Design the arm that carries one motor of an 8-inch quadcopter. The motor sits on four M3 screws on a 19 mm circle, and a 5.7 mm screw head on its shaft turns 0.65 below its foot. Measured inward from the motor axis, two decks clamp the arm with M3 screws at 129, 159 and 168 mm; the last two can only be slackened, yet the arm must come out in the field. Four equal arms meet at the aircraft's centre, 180.4 inward and 2.3 to one side, each keeping to its own quadrant, whose sides lie at 38.9 and 51.1 degrees to the arm. Full thrust is 30 N upward, and three leads run along the top in a closed duct 9.4 wide. Low mass matters, carbon sheet can't be had, and 2,000 are needed a year.

Stiffness decides the material. A plain 12 x 6 bar of 7075 bends 30 × 129³/(3 × 71,000 × 216) = 1.4 mm under full thrust; phenolic laminate would bend about seven times that. So the arm is routed from 6 mm 7075-T6 in one set-up, tumbled and anodised.

It is 12 wide along the span, 19 round the outer screw and 25 under the motor. Four windows on the centreline save mass. At the worst one 7.5 mm of width is left, and the stress is 30 × 107/45 = 71 MPa, far below yield. The root is mitred to its quadrant with a 0.3 gap to each neighbour, and turning the arm over suits it to the mirrored corner. A 3.4 slot, open at the root, passes round the two inner screws, so the arm pulls out once they are slack. An 8.5 hole clears the turning screw head.

CAD program (build123d, mm):

```python
"""Arm."""

import math
from build123d import *

MOTOR_X, MOTOR_Y = 139, 115
ARM_T = 6
STACK = 30.5  # standard flight stack pattern, M3
M3_CLEAR = 3.2
ARM_ANGLE = math.degrees(math.atan2(MOTOR_Y - STACK / 2, MOTOR_X - STACK / 2))
STACK_BOLT = -math.hypot(MOTOR_X - STACK / 2, MOTOR_Y - STACK / 2)
OUTER_BOLT = -129
INNER_BOLT = -168
ARM_W, ARM_ROOT_W, ARM_BOSS_W = 12, 14, 19
ROOT_GAP, FORK_W = 0.3, 3.4  # between neighbouring arm roots; the slot in each
ARM_WINDOWS = [(-98, 22, 4.5), (-73, 22, 6), (-49, 20, 7), (-26, 18, 7)]
ARM_HEAD = [(-20, ARM_W / 2), (-11, 12.5), (-5, 12.5), (0, 11), (5, 12.5), (10, 12.5), (14, 8.5), (26, 3)]
MOTOR_PCD, SHAFT_OPENING = 19, 8.5  # motor seat: 4 x M3 on a 19 circle
TIP_HOLE, TIP_HOLE_D = 18, 5
MOTOR_SCREWS = [(MOTOR_PCD / 2 * math.cos(math.radians(a)), MOTOR_PCD / 2 * math.sin(math.radians(a))) for a in (45, 135, 225, 315)]


def rounded_outline(points, radii):
    """A face within the points, each corner rounded."""
    corners, arcs = [Vector(p) for p in points], []
    for k, (corner, radius) in enumerate(zip(corners, radii)):
        before, after = ((corners[(k + step) % len(corners)] - corner).normalized() for step in (-1, 1))
        half = math.radians(before.get_angle(after)) / 2
        crown = corner + (before + after).normalized() * radius * (1 / math.sin(half) - 1)
        arcs.append((corner + before * radius / math.tan(half), crown, corner + after * radius / math.tan(half)))
    face = Face(Wire([edge for last, arc in zip(arcs[-1:] + arcs, arcs) for edge in (Edge.make_line(last[2], arc[0]), Edge.make_three_point_arc(*arc))]))
    return face if face.normal_at().Z > 0 else -face


# The root ends in a mitre, just clear of its two neighbours; two of the four arms lie turned over
tan = math.tan(math.radians(ARM_ANGLE))
apex = Vector(ROOT_GAP / 2 - MOTOR_X, ROOT_GAP / 2 - MOTOR_Y).rotate(Axis.Z, -ARM_ANGLE)
root = ARM_ROOT_W / 2
side = [(OUTER_BOLT - 8, root), (OUTER_BOLT - 3, ARM_BOSS_W / 2), (OUTER_BOLT + 5, ARM_BOSS_W / 2), (OUTER_BOLT + 9, ARM_W / 2), *ARM_HEAD]
points = [(apex.X + (root - apex.Y) * tan, root), *side, *[(x, -y) for x, y in reversed(side)], (apex.X + (root + apex.Y) / tan, -root), (apex.X, apex.Y)]
with BuildPart() as arm:
    with BuildSketch() as outline:
        add(rounded_outline(points, [3] * len(points)))
        with Locations((apex.X, 0)):  # forked round the two inner screws: with the outer one out and these slack, the arm pulls out
            SlotCenterToCenter(2 * (STACK_BOLT - apex.X), FORK_W, mode=Mode.SUBTRACT)
        fillet([v for v in outline.vertices() if abs(abs(v.Y) - FORK_W / 2) < 0.01 and v.X < INNER_BOLT], 1)
        Circle(SHAFT_OPENING / 2, mode=Mode.SUBTRACT)
        with Locations(*MOTOR_SCREWS, (OUTER_BOLT, 0)):
            Circle(M3_CLEAR / 2, mode=Mode.SUBTRACT)
        with Locations((TIP_HOLE, 0)):
            Circle(TIP_HOLE_D / 2, mode=Mode.SUBTRACT)
        for x, length, width in ARM_WINDOWS:
            with Locations((x, 0)):
                SlotOverall(length, width, mode=Mode.SUBTRACT)
    extrude(amount=ARM_T)

result = arm.part
```
